- The face of a plasma torch lift. The buyer drills it for whatever torch mount he has.
- Behind it: two uprights, 40 mm wide, centred 50 mm each side of the middle. They back the plate from 200 mm above its lower edge upward.
- Below the uprights, other parts of the lift lie 1 mm behind the plate, and it slides past some of them. Nothing may stand out from its back.
- Fixing: sixteen M4 countersunk screws through plate and uprights into guide blocks, 37 and 63 mm each side, at 217, 243, 283 and 309 mm above the lower edge. Heads must lie below the surface, since a hood passes close in front.
- Load: 5 kg, 40 mm above the lower edge, accelerated at 2 m/s². The torch should move less than 0.1 mm from the plate's bending.
- Width up to 156 mm, height up to 335 mm.
- The motor lifts this mass, so keep it low. 40 a year.

The lower 200 mm hangs free and bends like a cantilever, so stiffness sets the thickness. The load is 5 × 2 = 10 N at 160 mm below the uprights. For 152 × 6.35 mm aluminium, I is 3,240 mm⁴ and the torch moves FL³/3EI = 0.06 mm. A 4.76 mm plate would move 0.14 mm, over the limit.

Steel of the same thickness would be stiffer but weigh 2.5 kg instead of 0.87 kg, all of it lifted by the motor.

The plate is flat, 152 × 332 mm, laser-cut with 2 mm corner radii. The sixteen holes are then drilled 4.5 mm and countersunk from the front. The countersinks are opened 0.4 mm wider in radius than the heads need, so the heads sink 0.4 mm below the face. Below the screws the plate stays plain, free for the buyer's own holes. He must tap them, and his screws must end within the plate's thickness: with only 1 mm behind it, a nut or a screw's end would strike the fixed parts of the lift. Its outer edges are broken 0.3 mm.

The model, in build123d:

```python
"""Slide plate.

x runs from the plate's middle, z up, with the lower edge at z = 252. The back lies on y = 0, and the front faces -y.
"""

from build123d import *

HEAVY = 6.35
CLEAR = {4: 4.5, 5: 5.5, 6: 6.6, 8: 9}  # clearance holes
EDGE = 0.3  # break of the outer edges
ENDS = (-1, 1)  # left, right
GUIDE15_X = 50
BLOCK_Z = (482, 548)
BLOCK_HOLES = 26
SLIDE_W, SLIDE_Z, SLIDE_SINK = 152, (252, 584), 0.4


def outline(points, radius=0):
    """A polygon with rounded corners; a third number in a point is that corner's own radius."""
    area = sum(a[0] * b[1] - a[1] * b[0] for a, b in zip(points, points[1:] + points[:1]))
    with BuildSketch() as shape:
        Polygon(*[p[:2] for p in (points if area > 0 else points[::-1])], align=None)
        for p in points:
            if r := p[2] if len(p) > 2 else radius:
                fillet(shape.vertices().sort_by_distance((*p[:2], 0))[0], r)
    return shape.sketch


def box(x0, x1, y0, y1, radius=0):
    return outline([(x0, y0), (x1, y0), (x1, y1), (x0, y1)], radius)


def spot(x, y, z, up):
    """A place whose z axis points along up."""
    return Plane((x, y, z), z_dir=up).location


def sunk(d):
    """Radius of the countersink for an ISO 10642 head."""
    return 1.12 * d + 0.05


BLOCK_SCREWS = [(i * BLOCK_HOLES / 2, z + j * BLOCK_HOLES / 2) for z in BLOCK_Z for i in (-1, 1) for j in (-1, 1)]
SLIDE_SCREWS = [(s * GUIDE15_X + x, z) for s in ENDS for x, z in BLOCK_SCREWS]


def slide_blank():
    """Plain below the hood: the buyer drills it for the torch mount."""
    with BuildPart() as plate:
        extrude(Plane.XZ * box(-SLIDE_W / 2, SLIDE_W / 2, *SLIDE_Z, 2), amount=HEAVY)
        with Locations(*[spot(x, -HEAVY, z, (0, -1, 0)) for x, z in SLIDE_SCREWS]):
            CounterSinkHole(CLEAR[4] / 2, sunk(4) + SLIDE_SINK, counter_sink_angle=90)
    return plate.part


blank = slide_blank()
t = HEAVY

is_cut = lambda face: 2 * face.area / sum(edge.length for edge in face.edges()) < 1.1 * t
with BuildPart() as sheet:
    add(blank)
    cut, sides = ({edge for face in sheet.faces() if is_cut(face) == kind for edge in face.edges()} for kind in (True, False))
    chamfer([edge for edge in sheet.edges() if edge in cut and edge in sides and not edge.is_closed], EDGE)

result = sheet.part
```
